A handling robot stands on this top of a welded steel pedestal, within a 1,000 mm square; 1,500 are needed a year, for indoor use. Measured from the robot's turning axis, with x forward, the robot's 700 × 580 mm foot takes eight M20 screws at (±300, ±190) and (±225, ±255) and two 12 mm pins at (325, ±135), while the pedestal's 150 mm square legs stand at x = 270 and −400, y = ±335, joined by 140 mm tubes on the same lines. The robot tilts the joint with up to 26 kN m in any direction and twists it with 9.8 kN m, screws on a 300 mm circle about the axis must be reached from below, and a cable loop hangs through from as far as 215 mm behind the axis.

The top has to give the robot a flat seat and still be open in the middle. It is laser-cut from 25 mm S355 plate, 830 mm square, which leaves 5 mm outside the legs for the weld.

Welding would warp a finished seat, so a strip 700 mm wide is milled afterwards, down to 23.5 mm. The upper edge has a 2 mm bevel, so 0.5 mm of it is left on the seat's ends after milling.

The tilting moment pulls the worst M20 screw with about 19 kN. The threads go right through, and the screws use 23 mm of them.

The opening is 470 mm across and lies 35 mm behind the robot's axis. That leaves 200 mm in front for the screws and 270 mm behind for the cables. The 12 mm pin holes are 20 mm deep, over 6 mm holes, so each pin stands on a floor. A 9 mm hole vents each leg.

The part in build123d (millimetres):

```python
"""Pedestal top. The origin is the middle of the plate's underside; the robot's turning axis stands at x = 65."""

import math
from collections import namedtuple
from build123d import *

def facing(way, x=0, y=0, z=0):
    """The plane through a point that looks along "+X", "-Y" and so on."""
    normal = [int(way[0] + "1") * (way[1] == axis) for axis in "XYZ"]
    return Plane((x, y, z), x_dir=(0, 1, 0) if way[1] == "X" else (1, 0, 0), z_dir=normal)


def four(x, y):
    return [(x, y), (-x, y), (-x, -y), (x, -y)]


EDGE_BREAK = 0.5
PITCH = {4: 0.7, 5: 0.8, 6: 1, 8: 1.25, 10: 1.5, 12: 1.75, 16: 2, 20: 2.5}
TAP_DRILL = {4: 3.3, 5: 4.2, 6: 5, 8: 6.8, 10: 8.5, 12: 10.2, 16: 14, 20: 17.5}
PEDESTAL = 830
PEDESTAL_BACK = 65
TOP_PLATE = 25
TOP_T, SEAT_W = 23.5, 700  # the robot's seat is milled across the plate after welding
TOP_BEVEL = TOP_PLATE - TOP_T + EDGE_BREAK  # deep enough to leave the seat a broken edge
TOP_OPENING = 470
OPENING_X = 30
PLATE_R = 10
BASE_BOLTS = four(300, 190) + four(225, 255)
BASE_DOWELS = [(325, -135), (325, 135)]
Holes = namedtuple("Holes", "face points d depth thread thread_depth")


def tapped(face, points, thread, depth):
    return Holes(face, points, TAP_DRILL[thread], depth + 3 * PITCH[thread], thread, depth)


def plain(face, points, d, depth):
    return Holes(face, points, d, depth, 0, 0)


def outline(points):
    """A closed sketch through corners (x, y) or (x, y, radius)."""
    face = Face(Wire.make_polygon([p[:2] for p in points]))
    for x, y, radius in (p for p in points if len(p) > 2):
        face = face.fillet_2d(radius, [min(face.vertices(), key=lambda v: math.hypot(v.X - x, v.Y - y))])
    return face


def slab(width, height, radius, x=0, y=0):
    return outline([(x + dx, y + dy, radius) if radius else (x + dx, y + dy) for dx, dy in four(width / 2, height / 2)])


def prism(face, sketch, start, end, mode=Mode.ADD):
    extrude(face.offset(start) * sketch, end - start, dir=face.z_dir, mode=mode)


def turned(face, points, mode=Mode.ADD):
    """An outline in (radius, height) revolved about a face's normal."""
    revolve(Plane(face.origin, face.x_dir, -face.y_dir) * outline(points), Axis(face.origin, face.z_dir), mode=mode)


def drill(*rows):
    bits = []
    for row in rows:
        r = row.d / 2
        mouth = [(r, -row.thread_depth), (row.thread / 2, -row.thread_depth), (row.thread / 2, 1)] if row.thread else [(r, 1)]
        with BuildPart(mode=Mode.PRIVATE) as bit:
            turned(Plane.XY, [(0, -row.depth - 0.6 * r), (r, -row.depth), *mouth, (0, 1)])
        bits += [row.face * Pos(*p) * bit.part for p in row.points]
    add(bits, mode=Mode.SUBTRACT)


TOP_SEAT = facing("+Z", PEDESTAL_BACK, 0, TOP_T)
TOP_HOLES = [tapped(TOP_SEAT, BASE_BOLTS, 20, TOP_T + 6), plain(TOP_SEAT, BASE_DOWELS, 6, TOP_T + 2)]
TOP_REAMED = [plain(TOP_SEAT, BASE_DOWELS, 12, 20)]
TOP_VENTS = plain(facing("+Z", z=TOP_PLATE), four(380, 380), 9, TOP_PLATE + 1)  # over the legs


def top_plate():
    with BuildSketch() as plate:
        RectangleRounded(PEDESTAL, PEDESTAL, PLATE_R)
        with Locations((OPENING_X, 0)):
            Circle(TOP_OPENING / 2, mode=Mode.SUBTRACT)  # reaches the J1 screws from below, and lets the harness hang free
    return plate.sketch


with BuildPart() as top:
    extrude(top_plate(), TOP_PLATE)
    chamfer(top.faces().sort_by(Axis.Z)[0].edges(), EDGE_BREAK)
    chamfer(top.faces().sort_by(Axis.Z)[-1].edges(), TOP_BEVEL)
    prism(Plane.XY, slab(PEDESTAL, SEAT_W, 0), TOP_T, TOP_PLATE, Mode.SUBTRACT)
    drill(*TOP_HOLES, *TOP_REAMED, TOP_VENTS)

result = top.part
```
